A 350 g indoor floor robot needs one base for all its units; pupils also lift it by the nose. From the axle's middle, x runs left and y rearward, in mm; the centre of mass is at y −60. The base's top lies 5 below the axle.

It takes two 12 mm wide gearmotors along the axle, fronts at x ±65.2, with M2 screws at (±61.7, ±9.25). M3 posts stand at (−21.3, 1.0), (27.0, −0.2), (−16.2, −51.0), (11.8, −51.0), (0, −63.5) and (0, −148.5). Two 12.2 mm caster tubes pass through at (±58.5, −216.5). A sensor bar hangs below on M2 screws at (±34.9, −216.7), and its plugs rise through x −9.8 to 18.2, y −217.3 to −214.8. Wheel hubs turn outside x ±67.

Users want spare places for M3 screws and cable ties. Yearly need: 1,500.

Every interface lies in one plane, so a flat sheet does the job: 3 mm cast acrylic, laser cut, with no tool to pay for and no insulation needed under the electronics.

The deck is 133 mm wide, which leaves 0.5 mm to each hub. It tapers to a 32 mm neck and widens again to a 136 mm wing for the casters. A notch in the front edge clears the plugs by 0.3 mm at the rear.

Lifting by the nose loads the wing's root most, where the window leaves 27.3 mm. There 3.4 N x 132.5 mm on 41 mm³ gives 11 MPa, against about 70 MPa at break.

Holes are 3.2 mm for M3, 2.2 mm for M2 and 12.5 mm for the casters. The M2 holes are round, not slotted, because they locate the motors and the sensor bar. Spare 3.2 mm holes and twelve 4 x 2.2 mm slots serve additions and ties. The windows save under 5 g, and the tail's points are styling, blunted to 0.4 mm.

The model, in CadQuery:

```python
"""Chassis plate. x and y run from the axle's middle; z = 0 is the plate's underside, 8 below the axle."""

import cadquery as cq

SIDES = (1, -1)
M3_HOLE = 3.2
M2_HOLE = 2.2
MOTOR_X = 65.2  # front of the gearbox from the centre line
BRACKET_SCREWS = 18.5  # apart
EAR_AT = 3.5  # of the motors' screws, behind the gearbox's front
PLATE_T = 3
DECK_HALF = 66.5
NECK_HALF = 16
WING_HALF = 68
TAIL_Y = 35.5
TIP_R = 0.4  # blunts the points of the tail
NOSE_Y = -227.5
NOTCH_Y = -214.5
TAIL = [(24.5, 27), (33, TAIL_Y), (33, 32.5), (37, TAIL_Y), (37, 26)]
DECK = [(DECK_HALF, 24), (DECK_HALF, -31), (54.5, -42.5), (54.5, -46.5), (20.5, -73)]
NECK = [(NECK_HALF, -82), (NECK_HALF, -183), (21, -192.5)]
WING = [(WING_HALF, -208), (WING_HALF, -223.5), (64.5, NOSE_Y), (31, NOSE_Y), (19, NOTCH_Y)]
SIDE_WINDOW = [(47.5, -31), (29, -31), (25, -35), (25, -53.5), (28.5, -55), (48.5, -33)]
WING_WINDOW = [(3, -187), (12.5, -199), (11.5, -201)]
DECK_WINDOW = (28, 16)
DECK_WINDOW_Y = -9.5
DECK_WINDOW_CLIP = 1.7
SLOT = (4, M2_HOLE)
SLOT_R = 0.5
SLOT_X = (51, MOTOR_X - EAR_AT)
SLOT_Y = (BRACKET_SCREWS / 2, 14)
PAIRED_HOLES = [(12, 21), (37, 21.5), (37, -26), (12, -32), (8, -118), (9.5, -208.5)]
SINGLE_HOLES = [(-34, -7), (30, -7)]
CASTER_X = 58.5
CASTER_Y = -216.5
CASTER_HOLE = 12.5
UNO_HOLES = [(13.97, 2.54), (15.24, 50.8), (66.04, 7.62), (66.04, 35.56)]  # Arduino Uno hole pattern
UNO_CORNER = (-23.8, 15)  # its origin on the chassis
BAR_SCREWS = 69.8  # apart
BAR_Y = -216.7
BAR_STEP = 5  # from its holes in the wing to the spare ones before and behind them
POWER_Y = -106
POWER_SCREWS = 85  # apart


def on_uno(x, y):
    """A point in the Arduino Uno's own coordinates, on the chassis."""
    return UNO_CORNER[0] + y, UNO_CORNER[1] - x


def spaced(middle, count, pitch):
    return [middle + (k - (count - 1) / 2) * pitch for k in range(count)]


def both_sides(points):
    return [(side * x, y) for side in SIDES for x, y in points]


def symmetric(half):
    """A whole outline, anticlockwise, from its left half listed rear to front."""
    return [(-x, y) for x, y in half] + half[::-1]


UNO_POSTS = [on_uno(*hole) for hole in UNO_HOLES]
POWER_POSTS = [(0, y) for y in spaced(POWER_Y, 2, POWER_SCREWS)]
BRACKET_POSTS = both_sides([(MOTOR_X - EAR_AT, y) for y in spaced(0, 2, BRACKET_SCREWS)])
BAR_POSTS = both_sides([(BAR_SCREWS / 2, BAR_Y)])
SMALL_HOLES = BRACKET_POSTS + BAR_POSTS  # round M2 holes that locate the motors and the sensor bar
SLOTS = [at for at in both_sides([(x, side * y) for x in SLOT_X for y in SLOT_Y for side in SIDES]) if at not in BRACKET_POSTS]
PLATE_HOLES = both_sides(PAIRED_HOLES + [(BAR_SCREWS / 2, y) for y in spaced(BAR_Y, 2, 2 * BAR_STEP)]) + SINGLE_HOLES + UNO_POSTS + POWER_POSTS

outline = (
    cq.Workplane("XY")
    .polyline(symmetric(TAIL + DECK + NECK + WING))
    .close()
    .extrude(PLATE_T)
    .edges("|Z")
    .edges(">Y")
    .fillet(TIP_R)
)
window = (
    cq.Workplane("XY")
    .center(0, DECK_WINDOW_Y)
    .rect(*DECK_WINDOW)
    .extrude(PLATE_T)
    .edges("|Z")
    .chamfer(DECK_WINDOW_CLIP)
)
slots = (
    cq.Workplane("XY")
    .pushPoints(SLOTS)
    .rect(*SLOT)
    .extrude(PLATE_T)
    .edges("|Z")
    .fillet(SLOT_R)
)

plate = (
    outline.cut(window)
    .cut(slots)
    .polyline(symmetric(WING_WINDOW))
    .close()
    .cutThruAll()
    .polyline(SIDE_WINDOW)
    .close()
    .polyline([(-x, y) for x, y in SIDE_WINDOW])
    .close()
    .cutThruAll()
    .pushPoints(PLATE_HOLES)
    .circle(M3_HOLE / 2)
    .cutThruAll()
    .pushPoints(SMALL_HOLES)
    .circle(M2_HOLE / 2)
    .cutThruAll()
    .pushPoints(both_sides([(CASTER_X, CASTER_Y)]))
    .circle(CASTER_HOLE / 2)
    .cutThruAll()
)

result = plate
```
